In a robot's shoulder this crank passes a drive's torque to a push-pull rod. Take the shoulder axis and the machine's middle plane as datum. The reducer's output face lies 165 mm to the right, with a 60 mm spigot and nine M16 screws on a 210 mm circle; the lower arm's hub ends at 114 mm, and a 60 mm journal for its bearing is pressed in from that side. The rod turns on a 50 mm shaft 500 mm behind the axis, centred on the middle plane; with washers it is 69.8 mm wide. An M10 set screw locks the shaft by a groove 52 mm to the right. With the crank level, an 8 mm calibration pin enters from the right, 206 mm behind the axis and 100 mm below it. Peak torque is 10.7 kN m, and at 20° between crank and rod the rod pulls 63 kN. Travel is −20° to 120° from level; buffers 45 mm high, 240 mm out and 143 mm to the right, each on two M8 screws 44 mm apart, must meet stops at −157° and 125° from upright. 1,000 a year, hosed down.

The load enters at the side and leaves in the middle, so the crank must bend sideways by 140 mm. Sand-cast ductile iron gives that shape directly; hub, fork and gap are then machined.

The hub is 45 mm thick, between faces at 165 and 120 mm, and one 60 mm bore locates both spigot and journal. The fork has a 70 mm gap and two 40 mm arms, so the rod's shaft is held on both sides. A bridge under the rod ties the far arm in.

The weakest place is the web 290 mm behind the axis, just past its kink, where it runs inwards at 30°: square to its run it is 38 mm thick, and it is 148 mm high. There the rod's 59 kN along the crank, 122 mm from the web's centre, bends it with about 200 MPa; with the other loads the corner sees about 250 MPa. That occurs only at peak torque and full fold or full stretch, and wants a load test. Ductile iron 400-15 yields at about 250 MPa, so the casting must be of grade 500-7, which yields at about 300 MPa.

The buffers' lugs stand at 3° and −135°, so that contact comes 2° past the travel. The web's first section, 100 mm behind the axis, reaches 128 mm above it but only 110 mm below. With 128 mm below as well, the web's lower edge would cover the inner 0.9 mm of the seat at −135°, and the buffer could not lie flat; with 110 mm the buffer clears the web by 4 mm.

The model, in CadQuery:

```python
"""Crank."""

import math
import cadquery as cq

CRANK_THROW = 500
RANGES = {"axis 1": (-180, 180), "axis 2": (-42, 85), "axis 3": (-20, 120), "axis 4": (-300, 300)}
DRAFT, STOCK = 0.025, 3
EDGE_BREAK = 0.5
DAMPER_R = 240
DAMPER_Y = 143
DAMPER_SIZE = (80, 44)
DAMPER_HIGH = 45
FRONT_STOP, REAR_STOP, OVERRUN = 125, -157, 2  # faces of the frame's stop lugs, from upright
OUTPUT_Y = 165
ROD_GAP = 70
ROD_FORK = 150
CARRIER_CIRCLE = 210
COARSE = {3: 0.5, 4: 0.7, 5: 0.8, 6: 1, 8: 1.25, 10: 1.5, 12: 1.75, 16: 2, 20: 2.5, 24: 3}  # ISO 261
LEAD = 0.8


def polar(radius, degrees, centre=(0, 0)):
    return centre[0] + radius * math.cos(math.radians(degrees)), centre[1] + radius * math.sin(math.radians(degrees))


def side(way, y, at=(0, 0)):
    """A place at (x, z) on a face that looks left (way 1) or right (-1), y from the middle plane."""
    return cq.Location(cq.Plane(origin=(at[0], way * y, at[1]), xDir=(1, 0, 0), normal=(0, way, 0)))


def facing(point, way):
    return cq.Location(cq.Plane(origin=point, xDir=(0, 0, 1), normal=way))


def ring(place, circle, angles):
    """Places on a bolt circle at the given angles."""
    return [place * cq.Location((*polar(circle / 2, a), 0)) for a in angles]


def turned(outside, bore=None):
    """A solid of revolution about z from rows of (diameter, z), both with z rising."""
    inner = bore or [(0, outside[0][1]), (0, outside[-1][1])]
    points = [(d / 2, z) for d, z in [*outside, *inner[::-1]]]
    return cq.Workplane("XZ").polyline(points).close().revolve(360, (0, 0, 0), (0, 1, 0)).val()


def drill_point(d):
    return d / 2 * math.tan(math.radians(20))


def facer(d, deep):
    return turned([(d, 0), (d, deep + 1)])


def bore(d, deep):
    return turned([(d, -deep), (d, -LEAD), (d + 2 * LEAD, 0)])


def rim(d, deep):
    return turned([(d + 2, -deep - 0.5), (d + 2, 1)], [(d + 1, -deep - 0.5), (d - 2 * deep - 2, 1)])


def tap(d, deep):
    core, end = d - COARSE[d], deep + 2 * COARSE[d]
    return turned([(0.02, -end - drill_point(core)), (core, -end), (core, -deep), (d, -deep), (d, 2)])


def belt(workplane, circles, inset=0):
    """The outline of a band laid anticlockwise round circles (x, y, radius)."""
    circles = [(x, y, r - inset) for x, y, r in circles]
    following = circles[1:] + circles[:1]
    spans = [
        math.atan2(by - ay, bx - ax) - math.acos((ra - rb) / math.hypot(bx - ax, by - ay))
        for (ax, ay, ra), (bx, by, rb) in zip(circles, following)
    ]

    def on(circle, angle):
        x, y, r = circle
        return x + r * math.cos(angle), y + r * math.sin(angle)

    path = workplane.moveTo(*on(circles[0], spans[-1]))
    for k, circle in enumerate(circles):
        sweep = (spans[k] - spans[k - 1]) % math.tau
        path = path.threePointArc(on(circle, spans[k - 1] + sweep / 2), on(circle, spans[k]))
        path = path.lineTo(*on(following[k], spans[k]))
    return path.close().val()


def cheek(circles, y0, y1, widest):
    """A cast plate with a belt's outline in (x, z), from y0 to y1, drafted away from its widest level."""
    levels = sorted({y0, y1, widest}, reverse=True)
    wires = [belt(cq.Workplane("XZ", origin=(0, y, 0)), circles, abs(y - widest) * DRAFT) for y in levels]
    return cq.Workplane(obj=cq.Solid.makeLoft(wires, True))


def oblong(x0, x1, y0, y1, r):
    return [(x0 + r, y0 + r, r), (x1 - r, y0 + r, r), (x1 - r, y1 - r, r), (x0 + r, y1 - r, r)]


def boss(place, d, length):
    """A drafted round boss, d across at its face, that reaches back by length."""
    return turned([(d + 2 * length * DRAFT, -length), (d, 0)]).moved(place)


def barrel(at, d, y0, y1, widest=0, edge=3):
    """A cast hub along y, drafted both ways from its widest level."""
    grow = 2 * DRAFT * max(y1 - widest, widest - y0)
    body = cq.Workplane(obj=turned([(d, y0), (d + grow, widest), (d, y1)]))
    if edge:
        body = body.edges("<Z or >Z").fillet(edge)
    return body.val().moved(side(1, 0, at))


TAIL = (-CRANK_THROW, 0)
SIDES = (1, -1)
CARRIER_ANGLES = [60 + 120 * k + a for k in range(3) for a in (-15, 0, 15)]  # three screws in each pillar of a carrier
SYNC_HOLE = 8  # each axis has two, which line up at its zero and take the calibration pin or fork


def damper_seats(axis, way):
    """Where the dampers sit on a hub, so that they meet the frame's lugs just past the axis's range."""
    low, high = RANGES[axis]
    ends = (FRONT_STOP - high - OVERRUN, 1), (REAR_STOP - low + OVERRUN, -1)
    return [
        cq.Location((0, 0, 0), (0, 1, 0), angle) * facing((-looks * DAMPER_HIGH, way * DAMPER_Y, DAMPER_R), (looks, 0, 0))
        for angle, looks in ends
    ]


CRANK_DAMPERS = damper_seats("axis 3", -1)
DAMPER_HOLES, DAMPER_LUG = [cq.Location((x, 0, 0)) for x in (-22, 22)], 38
SYNC_AT = (CRANK_DAMPERS[1] * cq.Location((-24, 0, -30))).toTuple()[0]
SHOULDER_SYNC = side(-1, DAMPER_Y + DAMPER_LUG / 2, (SYNC_AT[0], SYNC_AT[2]))


def damper_lug(seat):
    root, tip = 40 - DAMPER_R, DAMPER_SIZE[0] / 2
    lug = (
        cq.Workplane("XZ")
        .polyline([(root, 0), (tip, 0), (tip, -36), (root, -90)])
        .close()
        .extrude(DAMPER_LUG / 2, both=True)
        .edges(cq.selectors.NearestToPointSelector((tip, 0, -36)))
        .fillet(12)
        .edges(cq.selectors.NearestToPointSelector((tip, 0, 0)))
        .fillet(3)
    )
    return lug.val().moved(seat)


CRANK_OUTPUT = side(-1, OUTPUT_Y)
ROD_FORK_FACES = [side(way, ROD_FORK / 2, TAIL) for way in SIDES]
ROD_LOCK = facing((-CRANK_THROW - 68, -52, 0), (-1, 0, 0))
CRANK_IN = 120


def rod_fork_bosses():
    return [barrel(TAIL, 78, *sorted((way * (ROD_GAP / 2 - STOCK), way * (ROD_FORK / 2 + STOCK))), way * 45, 0) for way in SIDES]


def crank_skin():
    web = [(-100, -161, -123, -110, 128), (-200, -160, -121, -104, 88), (-280, -150, -106, -88, 62), (-400, -78, -38, -70, 62), (-CRANK_THROW, -73, -39, -64, 64)]  # x, y from and to, z from and to; the first stays clear of the lower buffer
    sections = [belt(cq.Workplane("YZ", origin=(row[0], 0, 0)), oblong(*row[1:], 10)) for row in web]
    crank = (
        cq.Workplane(obj=barrel((0, 0), 356, 2 - OUTPUT_Y, -CRANK_IN - 2, -140, 6))
        .union(boss(side(-1, OUTPUT_Y + STOCK), 278, 10))
        .union(boss(side(1, STOCK - CRANK_IN), 130, 10))
        .union(cq.Solid.makeLoft(sections, True))
        .union(barrel(TAIL, 130, -74, -38, -50, 8))
        .union(cheek([(*TAIL, 66), (-305, -52, 34)], 38, 73, 38).edges(">Y").fillet(10).edges("<Y").fillet(4))
        .union(cheek([(-392, -42, 23), (-305, -54, 23)], -112, 60, -20))  # bridge under the rod
    )
    for piece in rod_fork_bosses() + [damper_lug(seat) for seat in CRANK_DAMPERS]:
        crank = crank.union(piece)
    return crank


def crank_cores():
    return [barrel((0, 0), 51, -195, -90, -140, 0), turned([(40, -195), (44, -140), (42, 105), (40, 135)]).moved(side(1, 0, TAIL))]


def machine(body, tool, places):
    """Takes a tool out of the body at each of the places."""
    for place in places:
        body = body.cut(tool.moved(place))
    return body


crank = crank_skin()
for core in crank_cores():
    crank = crank.cut(core)

crank = machine(crank, facer(284, STOCK), [CRANK_OUTPUT])
crank = machine(crank, facer(136, STOCK), [side(1, -CRANK_IN)])
crank = machine(crank, bore(60, OUTPUT_Y - CRANK_IN + 1), [CRANK_OUTPUT])

# alike on the crank and the upper arm's tail
crank = machine(crank, facer(84, STOCK + 2), ROD_FORK_FACES)
crank = machine(crank, bore(50, 45), ROD_FORK_FACES)
crank = crank.cut(
    cq.Workplane("XY", origin=(-CRANK_THROW, 0, 43)).rect(106, ROD_GAP).extrude(-87).edges("|Z").fillet(9.99)
)

crank = machine(crank, rim(278, EDGE_BREAK), [CRANK_OUTPUT])
crank = machine(crank, rim(78, EDGE_BREAK), ROD_FORK_FACES[:1])

crank = machine(crank, tap(16, 48), ring(CRANK_OUTPUT, CARRIER_CIRCLE, CARRIER_ANGLES))
crank = machine(crank, tap(8, 17), [seat * hole for seat in CRANK_DAMPERS for hole in DAMPER_HOLES])
crank = machine(crank, turned([(SYNC_HOLE, -12), (SYNC_HOLE, 1)]), [SHOULDER_SYNC])
crank = machine(crank, tap(10, 48), [ROD_LOCK])

result = crank
```
